A spraying helicopter of 110 kg stands on two tubular skids. For moving it by hand, a small wheel sits ahead of each skid's upturned front, held between two of these plates, one on each side of the tube.

Positions from the wheel's axle:
- Axle: an M6 bolt.
- Skid: two M6 bolts, one 61.8 mm aft and 3 mm up, the other 69.4 mm aft and 16 mm down.
- The wheel is 90 mm in diameter. The plate must stay inside its rim at the front and clear the ground, 61 mm below the axle.

Tipped onto its wheels fully loaded, the machine puts 540 N on each wheel, so 270 N on each plate. Mud, pesticide and daily washing are normal. 800 a year.

The plate is a short cantilever: 270 N at about 66 mm gives 18 N m, which the two skid bolts, 20.5 mm apart, take as a couple of some 870 N. Each also carries half of the 270 N, which brings the worse one to some 920 N. In 3 mm sheet the bearing pressure there is 920 / (6 × 3) = 51 MPa, low for 6061-T6.

A rounded triangle joins the three bolts with little metal, about 90 × 72 mm overall. It is deep at the skid, where the moment is greatest, and narrows to a nose of 11 mm radius, which ends 6.2 mm ahead of the axle's centre, well inside the wheel's rim. That leaves 2.9 mm of metal in front of the axle's hole; the wheel's load presses upward, where there are 8 mm. Three 11 mm holes take weight out of the middle.

Everything lies in one plane, so a laser cuts it complete, and the same flat plate serves either side of the tube. Tumbling breaks the edges that hands meet and helps the powder coat cover them. The bolt holes are 6.6 mm, normal clearance for M6.

The part in build123d (millimetres):

```python
"""Wheel plate. x points aft and z up. The wheel's axle is at WHEEL_AT; the origin lies in the middle of the plate's thickness, level with the middle line of the skid's tube, 373 mm aft of the axle and 50 mm below it."""

import math
from build123d import *

Y = Vector(0, 1, 0)
CUT = Mode.SUBTRACT
CLEARANCE = {3: 3.4, 4: 4.5, 5: 5.5, 6: 6.6, 8: 9, 10: 11}  # ISO 273 medium


def side(y=0.0):
    """Sketch plane in (x, z) at y; it extrudes toward -y."""
    return Plane.XZ.offset(-y)


def outline(corners, radius=0):
    """A face from corners (u, v) or (u, v, radius)."""
    points, runs = [Vector(*c[:2]) for c in corners], []
    for k, p in enumerate(points):
        r = corners[k][2] if len(corners[k]) > 2 else radius
        a, b = (points[k - 1] - p).normalized(), (points[(k + 1) % len(points)] - p).normalized()
        half = math.radians(a.get_angle(b)) / 2
        runs.append([p + a * (r / math.tan(half)), p + (a + b).normalized() * (r / math.sin(half) - r), p + b * (r / math.tan(half))] if r else [p])
    edges = []
    for last, run in zip(runs[-1:] + runs, runs):
        edges += [Edge.make_line(last[-1], run[0])] if (last[-1] - run[0]).length > 1e-6 else []
        edges += [Edge.make_three_point_arc(*run)] if len(run) > 1 else []
    face = Face(Wire(edges))
    return face if face.normal_at().Z > 0 else -face


def prism(plane, shape, depth, radius=0, mode=Mode.ADD):
    """Extrudes a face, or the outline through corners, from a plane."""
    extrude(plane * (outline(shape, radius) if isinstance(shape, list) else shape), amount=abs(depth), dir=plane.z_dir * math.copysign(1, depth), mode=mode)


def boss(places, way, d, length, mode=Mode.ADD):
    """Cylinders that start at places."""
    add([Solid.make_cylinder(d / 2, length, Plane(Vector(p), z_dir=way)) for p in places], mode=mode)


def drill(places, way, d, depth):
    boss(places, way, d, depth, CUT)


PLATE = 3
WHEEL_AT = (-373, 50)
WHEEL_BOLTS = [(-311.2, 53), (-303.6, 34)]

with BuildPart() as plate:
    prism(side(PLATE / 2), [(-398, 50, 11), (-308, 92, 8), (-286, 12, 8)], PLATE)
    for places, d in (([*WHEEL_BOLTS, WHEEL_AT], CLEARANCE[6]), ([(-349, 50), (-328, 64), (-326, 39)], 11)):
        drill([(x, -PLATE, z) for x, z in places], Y, d, 2 * PLATE)

result = plate.part
```
